Insulates one thermocouple wire where it passes through a vacuum wall, and forms part of the gas seal. The datum is the outer end of a Kovar sleeve on which the part stands.

- Sleeve: 3.8 mm bore, 4.45 mm outside, 5.2 mm long inward. Its first 3.8 mm must stay free of the part; the last 1.4 mm is brazed to it.
- Inner end: a Kovar cap, 3.8 mm bore, goes 1.5 mm over the part and seats 9 mm inward of the datum.
- Brazed fits: 0.05 mm play on the diameter.
- Wire: 1.3 mm, on the axis. A contact welded to it starts 4.55 mm outward and must not be touched.
- Loads: 10 N along the wire; up to 3 N sideways, 24 mm outward.
- 1 GΩ at 500 V, with at least 2 mm bare between sleeve and cap; 450 °C bake.
- Needed: 12,000 a year.

Alumina holds the voltage and the bake, and it can be metallised for brazing. The blank is dry pressed with a 4.5 mm head and is 13.5 mm long, three diameters, which still presses evenly. A waist cannot be pressed, so a formed wheel grinds waist and shank together after firing.

The shank is ground to 3.72 mm. Metallising adds 0.015 mm a side, giving 3.75 mm and the 0.05 mm braze fit. The waist, 3.1 mm across over the first 3.8 mm, stands 0.35 mm off the sleeve, too far for filler to bridge. Between sleeve and cap 2.3 mm stay bare.

The head is 4.5 mm long and stops 0.05 mm short of the contact. The 1.5 mm bore supports the wire closely, and a 0.2 mm chamfer eases its outer edge. With 3 N sideways the waist's inner end sees 3 × 27.9/2.76 = 30 MPa nominal; its corners are rounded at 0.25 mm.

The model, in FreeCAD:

```python
"""Insulator."""

import math

import FreeCAD as App
import Part
from FreeCAD import Vector

BRAZE_GAP = 0.05  # on the diameter of every brazed fit
WALL = 0.8
SEAL_BORE = 3.8  # of sleeve and seal cap
SLEEVE_PROUD = 1
SLEEVE_FREE = 2  # sleeve left unbrazed between vacuum wall and insulator, to take up the vacuum wall's expansion
WAIST_D = 3.1  # bare, and too far from the sleeve for filler to bridge
WAIST_L = SLEEVE_PROUD + WALL + SLEEVE_FREE
WAIST_R = 0.25
HEAD_D = 4.5
HEAD_L = 4.5
METALLISING = 0.015
SHANK_D = SEAL_BORE - BRAZE_GAP - 2 * METALLISING  # as ground
SHANK_L = 9  # whole length below the head; 2.3 of it stays bare between sleeve and seal cap
INSULATOR_BORE = 1.5
CERAMIC_CHAMFER = 0.2


def pressed_insulator(shank_d):
    bore_r = INSULATOR_BORE / 2
    shank_r = shank_d / 2
    head_r = HEAD_D / 2
    c = CERAMIC_CHAMFER
    profile = Part.makePolygon([
        Vector(bore_r, 0, -SHANK_L),
        Vector(shank_r - c, 0, -SHANK_L),
        Vector(shank_r, 0, -SHANK_L + c),
        Vector(shank_r, 0, 0),
        Vector(head_r, 0, 0),
        Vector(head_r, 0, HEAD_L - c),
        Vector(head_r - c, 0, HEAD_L),
        Vector(bore_r + c, 0, HEAD_L),
        Vector(bore_r, 0, HEAD_L - c),
        Vector(bore_r, 0, -SHANK_L),
    ])
    return Part.Face(profile).revolve(Vector(0, 0, 0), Vector(0, 0, 1), 360)


# Waist groove, open to the outside
r = WAIST_D / 2
mid = WAIST_R * (1 - math.sqrt(0.5))  # from the corner to the middle of its arc
p1 = Vector(HEAD_D, 0, 0)
p2 = Vector(r + WAIST_R, 0, 0)
p3 = Vector(r, 0, -WAIST_R)
p4 = Vector(r, 0, -WAIST_L + WAIST_R)
p5 = Vector(r + WAIST_R, 0, -WAIST_L)
p6 = Vector(HEAD_D, 0, -WAIST_L)
groove = Part.Wire([
    Part.LineSegment(p1, p2).toShape(),
    Part.Arc(p2, Vector(r + mid, 0, -mid), p3).toShape(),
    Part.LineSegment(p3, p4).toShape(),
    Part.Arc(p4, Vector(r + mid, 0, -WAIST_L + mid), p5).toShape(),
    Part.LineSegment(p5, p6).toShape(),
    Part.LineSegment(p6, p1).toShape(),
])
waist = Part.Face(groove).revolve(Vector(0, 0, 0), Vector(0, 0, 1), 360)

insulator = pressed_insulator(SHANK_D).cut(waist).removeSplitter()

result = insulator
Part.show(result)
```
